Front half of a filament extruder: it carries the feed mechanism, guides 1.75 mm filament and cools the hotend's top (4 W, fan in front). Datum: motor's axis and face, z rearwards, y up. Filament: x -0.4, z -26.

- Gear housing: 35.2 square, joint z -14.5; recesses 2.5 deep beyond 12.4 from both axes, round M3 screws at ±(13, 13).
- Bearings 7 x 3, front ends z -30.3: (-5.25, 2.5), (8.11, -8.01).
- Lever: 2 mm pin at (9.5, 10); foot x 1.3 to 12.5, reaching z -30; stops at -2 and +5 degrees.
- Feed wheels 10.7 across, z -27.1 to -18.1, nip y 2.5.
- From below: 6 x 11 shank, then 4 mm liner, held down at y -1.6.
- From above: 6.5 x 4 collet, 4 mm tube.
- Side +x, z -22: M10 x 0.75 spring screw, y 2.5, 73 N; M3 clip, y -9.
- Fan: M3 at (-14.5, 14.5), (14.5, -14.5).

5,000 a year, no dies.

Heat has to leave and two bearings need true seats, so the body is milled from 6061 and anodised, with the fits masked. Without dies, milling also suits the volume.

The chamber floor lies at z -27.5 and the fin roots at -31.5. That leaves 0.8 mm behind the bearing seats and their relief. The fins are 0.8 mm thick and most gaps are 5.2 mm, with 1.7 mm corner radii for a stock cutter. The gaps open sideways to let the air out.

An 8.4 mm wide column surrounds the hotend's shank. Two M3 threads for set screws reach the shank from between the fins, under the fan.

Guide noses come within 3.5 mm of the nip's centre, above and below, so the filament has little free length. A 0.6 mm lip with a 3.2 mm hole holds the liner down.

The lever's lower end swings in a recess 2.6 mm deep, whose two walls are its stops. The pivot pin is pressed 3.2 mm deep, down to a shoulder.

CAD program (CadQuery, mm):

```python
"""Front body."""

import cadquery as cq
from math import acos, atan2, cos, hypot, radians, sin, sqrt, tan

SIDE, CORNER, WALL, INSIDE_R = 35.2, 2.6, 2, 3.5
HALF = SIDE / 2
MOTOR_HOLE = 13
FAN_HOLE = 14.5
M3 = 3
M3_CORE = 2.5
M3_CLEAR = 3.4
BODY_SCREWS = [(-MOTOR_HOLE, -MOTOR_HOLE), (MOTOR_HOLE, MOTOR_HOLE)]
FAN_SCREWS = [(-FAN_HOLE, FAN_HOLE), (FAN_HOLE, -FAN_HOLE)]
BEARING_OD = 7
BEARING_W = 3
RELIEF_D = 5.5
RELIEF_DEPTH = 0.2
SEAT_D, SEAT_MOUTH = BEARING_OD + 0.01, 7.8  # the outer rings slide into countersunk H7 seats
FLOAT = 0.1
JOINT = -14.5
FIN_ROOT = -31.5
FAN_FACE = -39
FLOOR = -27.5
MOTOR_PINION, COMPOUND_WHEEL = (0.3, 27, 0, 0.025), (0.3, 49, -0.1, 0.025)  # the wheel is cut small, for the play in the motor's pilot
PINION, OUTPUT_GEAR = (0.5, 14, 0.3, 0.03), (0.5, 54, -0.3, 0.03)
FIRST_CENTRES = MOTOR_PINION[0] * (MOTOR_PINION[1] + COMPOUND_WHEEL[1]) / 2
SECOND_CENTRES = PINION[0] * (PINION[1] + OUTPUT_GEAR[1]) / 2
BORE = 2
FILAMENT_X = -0.4
FILAMENT_Z = -26
NIP_Y = 2.5
GROOVE_D, NIP = 8, 1.7  # the teeth sink in until the nip is about 1.6
FEED_CENTRES = GROOVE_D + NIP
OUTPUT = (FILAMENT_X - FEED_CENTRES / 2, NIP_Y)
IDLER = (FILAMENT_X + FEED_CENTRES / 2, NIP_Y)
PIVOT = (9.5, 10)
PIVOT_D = 2
PIVOT_GRIP = 3.2
PIVOT_PILOT = 1.8
OFFSET = hypot(*OUTPUT)
COMPOUND_ANGLE = atan2(OUTPUT[1], OUTPUT[0]) + acos((FIRST_CENTRES**2 + OFFSET**2 - SECOND_CENTRES**2) / (2 * FIRST_CENTRES * OFFSET))
COMPOUND = (FIRST_CENTRES * cos(COMPOUND_ANGLE), FIRST_CENTRES * sin(COMPOUND_ANGLE))
LUG_AT = 12.4
LUG_H = 2.5
LUG_PLAY = 0.03
FIN_T, FIN_PITCH, FIN_MIDDLE, POST, POST_R, SCREW_ROOM, GAP_R = 0.8, 6, -0.8, 6.8, 2.5, 8.2, 1.7
FAN_THREAD, FAN_TAP_ROOM, PIVOT_ROOM = 5.6, 1.2, 2.5
COLUMN_W, COLUMN_END, COLUMN_TOP, COLUMN_CORE = 8.4, -3.5, -16.5, -19.5
RIB_PITCH, RIB_GAP = 2.4, 1.6
RIB_SLOTS = [COLUMN_END - k * RIB_PITCH + RIB_GAP / 2 for k in range(1, 6)]
GRUB_Y, GRUB_FLOOR = (-9.8, -15), -33.5  # the heat break's set screws lie between the fins, under the fan
GUIDE_TOP, NOSE_W, NOSE_GAP, NOSE_L = -21.8, 4.4, 3.5, 2.5
CATCH_BORE, LIP = 3.2, 0.6  # the lip under the wheels holds the liner down and leaves its funnel open
TUBE_BORE = 4.1
TUBE_DEPTH = 6
COLLET_D, COLLET_L = 6.5, 4  # seat of the guide tube's push-in collet
LEVER_SLOT, SPRING_WALL, CLIP_Y = 2.6, 14, -9
CHEEK_FLOOR = -30.1
LEVER_FRONT = 4.4
CHEEK_R = 3.2
CHEEK_Y = 6.5
HEEL_X, HEEL_R, FOOT_SLOPE = 12.5, 1, 12
TOE = (IDLER[0] - CHEEK_R, NIP_Y - CHEEK_R * tan(radians(45 - FOOT_SLOPE / 2)))
HEEL = (HEEL_X, TOE[1] - (HEEL_X - TOE[0]) * tan(radians(FOOT_SLOPE)))
LEVER_SHUT, LEVER_OPEN = -2, 5
SPRING_Z = -22
TENSION_D = 10
SHANK_D = 6
SHANK_L = 11
SHANK_BORE = SHANK_L + 0.9
LINER_Y = -17
LINER_L = NIP_Y - NOSE_GAP - LIP - LINER_Y


def swung(point, angle):
    """Where a point of the lever lies once the lever has turned."""
    x, y, a = point[0] - PIVOT[0], point[1] - PIVOT[1], radians(angle)
    return (PIVOT[0] + x * cos(a) - y * sin(a), PIVOT[1] + x * sin(a) + y * cos(a))


def turned(*profile):
    """A solid of revolution about Z through (diameter, z) points."""
    return cq.Workplane("XZ").polyline([(d / 2, z) for d, z in profile]).close().revolve(360, (0, 0, 0), (0, 1, 0))


def drilled(*steps):
    """A blind hole down from z = 0 in (diameter, depth) steps, ending in the drill's point."""
    profile, top = [(0, 0)], 0
    for d, depth in steps:
        profile += [(d, -top), (d, -depth)]
        top = depth
    return turned(*profile, (0, -top - d / 2 / tan(radians(59))))


def block(left, front, width, length, bottom, top, r=0):
    """A box from its low corner, with its upright edges rounded to r."""
    box = cq.Workplane("XY", origin=(left, front, bottom)).box(width, length, top - bottom, centered=False)
    return box.edges("|Z").fillet(r) if r else box


def spandrel(x, y, dx, dy, bottom, top):
    """What a round edge leaves of the square corner at (x, y); the arc's centre lies (dx, dy) from it."""
    middle = (x + dx * (1 - sqrt(0.5)), y + dy * (1 - sqrt(0.5)))
    return (
        cq.Workplane("XY", origin=(0, 0, bottom))
        .moveTo(x, y)
        .lineTo(x + dx, y)
        .threePointArc(middle, (x, y + dy))
        .close()
        .extrude(top - bottom)
    )


def outline(bottom, top):
    return block(-HALF, -HALF, SIDE, SIDE, bottom, top).edges("|Z").chamfer(CORNER)


def lugs(inner, bottom, top):
    """The two screw corners, where the front body steps into the housing."""
    squares = block(inner, inner, HALF, HALF, bottom, top).union(block(-inner - HALF, -inner - HALF, HALF, HALF, bottom, top))
    return outline(bottom, top).intersect(squares)


def guide(way):
    """A filament guide from the rim to a nose between the feed wheels; way is 1 above them, -1 below."""
    half = [(COLUMN_W / 2, way * HALF), (COLUMN_W / 2, NIP_Y + way * (NOSE_GAP + NOSE_L)), (NOSE_W / 2, NIP_Y + way * NOSE_GAP)]
    plan = [(FILAMENT_X + x, y) for x, y in half] + [(FILAMENT_X - x, y) for x, y in half[::-1]]
    return cq.Workplane("XY", origin=(0, 0, FLOOR)).polyline(plan).close().extrude(GUIDE_TOP - FLOOR)


inlet_left = FILAMENT_X - COLUMN_W / 2
lug_edge = LUG_AT + LUG_PLAY
body = outline(FAN_FACE, JOINT).union(lugs(lug_edge, JOINT, JOINT + LUG_H - FLOAT))

# Feed chamber, open below round the column and above for the lever
chamber = (
    block(WALL - HALF, WALL - HALF, HALF - WALL + SPRING_WALL, SIDE - 2 * WALL, FLOOR, 0, INSIDE_R)
    .union(  # room for the body screw
        block(HALF - WALL - 3 * INSIDE_R, HALF - WALL - 2 * INSIDE_R - 0.1, 3 * INSIDE_R, 2 * INSIDE_R + 0.1, FLOOR, 0, INSIDE_R)
    )
    .union(block(-lug_edge, -HALF - 2 * WALL, 2 * lug_edge, 4 * WALL, FLOOR, 0))
    .union(block(LEVER_SLOT, HALF - 2 * WALL, lug_edge - LEVER_SLOT, 3 * WALL, FLOOR, 0))
)
body = body.cut(chamber)
body = body.union(guide(1)).union(guide(-1))
body = body.union(spandrel(inlet_left, HALF - WALL, -INSIDE_R, -INSIDE_R, FLOOR, GUIDE_TOP))

# Ribbed column round the heat break
body = body.union(block(inlet_left, -HALF, COLUMN_W, COLUMN_END + HALF, FLOOR, COLUMN_TOP))
body = body.cut(
    cq.Workplane("XY", origin=(0, 0, COLUMN_CORE))
    .pushPoints([(FILAMENT_X, y) for y in RIB_SLOTS])
    .rect(COLUMN_W, RIB_GAP)
    .extrude(COLUMN_TOP - COLUMN_CORE)
)

# Recess for the lever's front cheek: its two walls are the lever's stops
shut = swung(IDLER, LEVER_SHUT)[0] - CHEEK_R
wide = swung((HEEL_X - HEEL_R, HEEL[1] + HEEL_R / tan(radians(45 - FOOT_SLOPE / 2))), LEVER_OPEN)[0] + HEEL_R
toe, heel, high = (shut, TOE[1] - 1), (wide, HEEL[1] - 0.8), CHEEK_Y + 0.8
recess = (
    cq.Workplane("XY", origin=(0, 0, CHEEK_FLOOR))
    .polyline([toe, heel, (wide, high), (LEVER_FRONT - 0.5, high), (shut, NIP_Y + 1.9)])
    .close()
    .extrude(FLOOR - CHEEK_FLOOR)
    .edges("|Z")
    .filter(lambda e: abs(e.Center().y - toe[1]) > 0.1)
    .fillet(GAP_R)
    .edges(cq.selectors.NearestToPointSelector((*toe, (CHEEK_FLOOR + FLOOR) / 2)))
    .fillet(INSIDE_R)
)
body = body.cut(recess)

body = (
    body.copyWorkplane(cq.Workplane("XY", origin=(0, 0, FLOOR)))
    .pushPoints([OUTPUT, COMPOUND])
    .cskHole(SEAT_D, SEAT_MOUTH, 118, BEARING_W)
    .pushPoints([OUTPUT, COMPOUND])
    .hole(RELIEF_D, BEARING_W + RELIEF_DEPTH)
    .pushPoints([PIVOT])
    .cboreHole(PIVOT_PILOT, PIVOT_D, PIVOT_GRIP, FLOOR - FIN_ROOT)
)
body = body.copyWorkplane(cq.Workplane("XY")).pushPoints(BODY_SCREWS).hole(M3_CLEAR)

# Cooling channels between the fins, open toward -x, the top one toward +x
edges = [-HALF + FIN_T / 2] + [FIN_MIDDLE + k * FIN_PITCH for k in range(-2, 4)]
spans = [(-SIDE, HALF - POST)] + [(-SIDE, HALF - FIN_T)] * 4 + [(POST - HALF, SIDE)]
channels = list(zip(edges, edges[1:], spans))
beside_pad = [(below, above, span) for below, above, (left, right) in channels[:2] for span in ((left, inlet_left), (inlet_left + COLUMN_W, right))]
for floor, rows in ((GRUB_FLOOR, channels), (FIN_ROOT, beside_pad + channels[2:])):  # a pad stays for the set screws' threads
    for below, above, (left, right) in rows:
        body = body.cut(block(left, below + FIN_T / 2, right - left, above - below - FIN_T, FAN_FACE, floor, GAP_R))

# room for the body screws' heads and the pivot hole
body = body.cut(block(-HALF - GAP_R, -HALF + FIN_T, SCREW_ROOM + GAP_R, FIN_PITCH + GAP_R, FAN_FACE, FIN_ROOT, GAP_R))
body = body.cut(block(PIVOT[0] - PIVOT_ROOM, HALF - SCREW_ROOM - 1, 2 * SCREW_ROOM, 2 * SCREW_ROOM, FAN_FACE, FIN_ROOT))

# the fan post's rounded edge
body = body.cut(spandrel(-HALF, HALF - POST, POST_R, POST_R, FAN_FACE, FIN_ROOT))

fan_tap = drilled((M3, FAN_THREAD), (M3_CORE, FAN_THREAD + FAN_TAP_ROOM)).rotate((0, 0, 0), (1, 0, 0), 180)
for x, y in FAN_SCREWS:
    body = body.cut(fan_tap.translate((x, y, FAN_FACE)))
body = (
    body.copyWorkplane(cq.Workplane("XY", origin=(0, 0, FILAMENT_Z)))
    .pushPoints([(FILAMENT_X, y) for y in GRUB_Y])
    .hole(M3, FILAMENT_Z - GRUB_FLOOR)
)

# Threads for the tension screw and the cable clip
for y, d in ((NIP_Y, TENSION_D), (CLIP_Y, M3)):
    body = (
        body.copyWorkplane(cq.Workplane("YZ", origin=(HALF, 0, SPRING_Z)))
        .pushPoints([(y, 0)])
        .hole(d, HALF - SPRING_WALL)
    )

# Filament path
inlet = drilled((COLLET_D, COLLET_L), (TUBE_BORE, TUBE_DEPTH), (CATCH_BORE, TUBE_DEPTH + 0.1))
body = body.cut(inlet.rotate((0, 0, 0), (1, 0, 0), -90).translate((FILAMENT_X, HALF, FILAMENT_Z)))
body = (
    body.copyWorkplane(cq.Workplane("ZX", origin=(FILAMENT_X, HALF, FILAMENT_Z)))
    .pushPoints([(0, 0)])
    .hole(BORE, HALF - NIP_Y)
)
shank = drilled((SHANK_D, SHANK_L + 0.3), (SHANK_D - 0.2, SHANK_BORE))
liner = drilled((TUBE_BORE, HALF + LINER_Y + LINER_L), (CATCH_BORE, HALF + NIP_Y + NOSE_GAP))  # its point flares the inlet's lower mouth
for bore in (shank, liner):
    body = body.cut(bore.rotate((0, 0, 0), (1, 0, 0), 90).translate((FILAMENT_X, -HALF, FILAMENT_Z)))

result = body
```
